This is the fixed upper half of a height adjuster for a spring strut. A ring below it turns under a hand spanner, with teeth between 52 and 59 mm in diameter: two sectors of five notches, 36 degrees apart, each 2.8 mm higher than the last, with 23 degree long ramps to crests 2 mm above the next notch. Taking the first notch as zero height, a 3 mm steel cap lies at 25.5 mm. It has four slots, 9.6 × 3.1 mm, on a 55 mm circle, the first 45 degrees from a sector's start. The turning ring's two inner posts, 46.4 to 53 mm in diameter, fill each sector's last 23 degrees at their root, which lies 7 mm below zero when the ring is in its first notch, and taper upward by 1.8 degrees a side; they must be stopped 2 degrees past the fifth notch, tips at 8.4 mm. A 45 mm tube runs through. Loads: 2,500 N along the axis, 30 Nm if the stop is forced. Salt and grit reach it; 30,000 a year.

A stepped track, keys and stops in one piece call for casting, so I die cast it in aluminium A380 and tumble it. The track is open along the axis and the die parts at the foot, so no slides are needed.

The wall is 59 mm outside and 52 mm in bore at the foot. Draft of 1 degree outside and 2.2 inside thins it from 3.5 to about 2.1 mm at the far end. The track matches the lower ring's, but each step up takes one tooth in each sector out of contact: ten teeth carry the load in the first notch, only two in the fifth. There each bears on about 16.5 × 2.2 mm, so 2,500 N gives 2,500 / (2 × 16.5 × 2.2) = 34 MPa, well below A380's yield strength of about 160 MPa.

Four tabs, 9 × 2.5 mm, enter the cap's slots. They are 2.8 mm high and stay below its upper face. At 30 Nm each takes 30 / (4 × 0.0275) = 273 N.

Two lugs inside reach from the foot down to 3 mm, so they overlap the posts by about 5 mm at the end stop. Their 45.8 mm bore clears the tube by 0.4 mm each side.

CAD program (FreeCAD, mm):

```python
"""Cam ring. The fixed half of the cam. Its origin is on the axis at the height of the first notch, and z points to the cap."""

from math import asin, cos, degrees, radians, sin, tan
import FreeCAD as App
import Part
from FreeCAD import Vector

FLANGE_D = 72
CAM_D = 59
CAM_BORE = 52
CAM_AT = 237
SECTORS, STEPS, STEP_RISE, RAMP_ANGLE, NOTCH_DEPTH = 2, 5, 2.8, 23, 2
STEP_ANGLE = 360 / SECTORS / STEPS
WALL_LEAN = 1.5
LUG_ANGLE = 14
LUG_END = 3
STOP_DRAFT = 1.8
TABS = 4
TAB_L = 9
TAB_W = 2.5
TAB_H = 2.8
TAB_CIRCLE = 55
TAB_ANGLE = 45
DRAFT_OUT, DRAFT_IN = 1, 2.2
CAP_AT = 262.5
DUST_D = 45
ADJUSTER_BORE = DUST_D + 0.8

ORIGIN, Z_AXIS = Vector(0, 0, 0), Vector(0, 0, 1)


def polar(r, angle):
    """The point (x, y) at a radius and an angle in degrees."""
    return r * cos(radians(angle)), r * sin(radians(angle))


def lean(depth, angle):
    """How far a drafted wall moves over its depth."""
    return depth * tan(radians(angle))


def cam_steps(to):
    """All that lies between the cam's track, whose first notch is at z = 0, and the height `to`."""
    track = [(n * STEP_ANGLE + a, n * STEP_RISE + h) for n in range(STEPS) for a, h in ((0, 0), (RAMP_ANGLE, STEP_RISE + NOTCH_DEPTH))]
    fall = NOTCH_DEPTH / (STEP_ANGLE - RAMP_ANGLE)
    track += [(360 / SECTORS - WALL_LEAN, STEPS * STEP_RISE + fall * WALL_LEAN)]
    inner, outer = ADJUSTER_BORE / 2, FLANGE_D / 2
    places = [(a + k * 360 / SECTORS, z) for k in range(SECTORS) for a, z in track] + [(360, 0)]
    ribs = [
        Part.makePolygon(
            [Vector(*polar(r, a), h) for r, h in ((inner, to), (outer, to), (outer, z), (inner, z), (inner, to))]
        )
        for a, z in places
    ]
    pieces = [Part.makeLoft(list(pair), True, True) for pair in zip(ribs, ribs[1:])]
    return pieces[0].multiFuse(pieces[1:])


def lug_outline(bore, d, angles, z, inset=0):
    """The outline of a lug at the height z, with all its sides moved in by `inset`."""
    inner, outer = bore / 2 + inset, d / 2 - inset
    first, last = angles
    middle = (first + last) / 2
    turn_in, turn_out = degrees(asin(inset / inner)), degrees(asin(inset / outer))
    in_first, in_middle, in_last = [Vector(*polar(inner, a), z) for a in (first + turn_in, middle, last - turn_in)]
    out_first, out_middle, out_last = [Vector(*polar(outer, a), z) for a in (first + turn_out, middle, last - turn_out)]
    return Part.Wire([
        Part.Arc(in_first, in_middle, in_last).toShape(),
        Part.LineSegment(in_last, out_last).toShape(),
        Part.Arc(out_last, out_middle, out_first).toShape(),
        Part.LineSegment(out_first, in_first).toShape(),
    ])


def stop_lugs(bore, d, angles, start, end):
    """One drafted lug in each sector, between two angles, from the height `start` to `end`."""
    lug = Part.makeLoft([
        lug_outline(bore, d, angles, start),
        lug_outline(bore, d, angles, end, lean(abs(end - start), STOP_DRAFT)),
    ], True)
    return [lug.rotated(ORIGIN, Z_AXIS, k * 360 / SECTORS) for k in range(SECTORS)]


foot, cam, inside = CAP_AT - CAM_AT, CAM_D / 2, CAM_BORE / 2
profile = Part.makePolygon([
    Vector(inside, 0, foot),
    Vector(cam, 0, foot),
    Vector(cam - lean(foot, DRAFT_OUT), 0, -1),
    Vector(inside + lean(foot, DRAFT_IN), 0, -1),
    Vector(inside, 0, foot),
])
part = (
    Part.Face(profile)
    .revolve(ORIGIN, Z_AXIS, 360)
    .cut(cam_steps(-2))
    .fuse(stop_lugs(ADJUSTER_BORE, CAM_D - 2, (0, LUG_ANGLE), foot, LUG_END))
)

# A tab is a drafted bar with half a cone at each end
tab_at, half_w, half_bar = TAB_CIRCLE / 2, TAB_W / 2, (TAB_L - TAB_W) / 2
half_top = half_w - lean(TAB_H, 2 * DRAFT_IN)
section = Part.makePolygon([
    Vector(tab_at - half_w, -half_bar, foot),
    Vector(tab_at + half_w, -half_bar, foot),
    Vector(tab_at + half_top, -half_bar, foot + TAB_H),
    Vector(tab_at - half_top, -half_bar, foot + TAB_H),
    Vector(tab_at - half_w, -half_bar, foot),
])
bar = Part.Face(section).extrude(Vector(0, 2 * half_bar, 0))
tab_end = Part.makeCone(half_w, half_top, TAB_H, Vector(tab_at, half_bar, foot), Z_AXIS, 180)
tab = bar.multiFuse([tab_end, tab_end.rotated(Vector(tab_at, 0, 0), Z_AXIS, 180)]).removeSplitter()
tabs = [tab.rotated(ORIGIN, Z_AXIS, TAB_ANGLE + k * 360 / TABS) for k in range(TABS)]

result = part.fuse(tabs).removeSplitter()
Part.show(result)
```
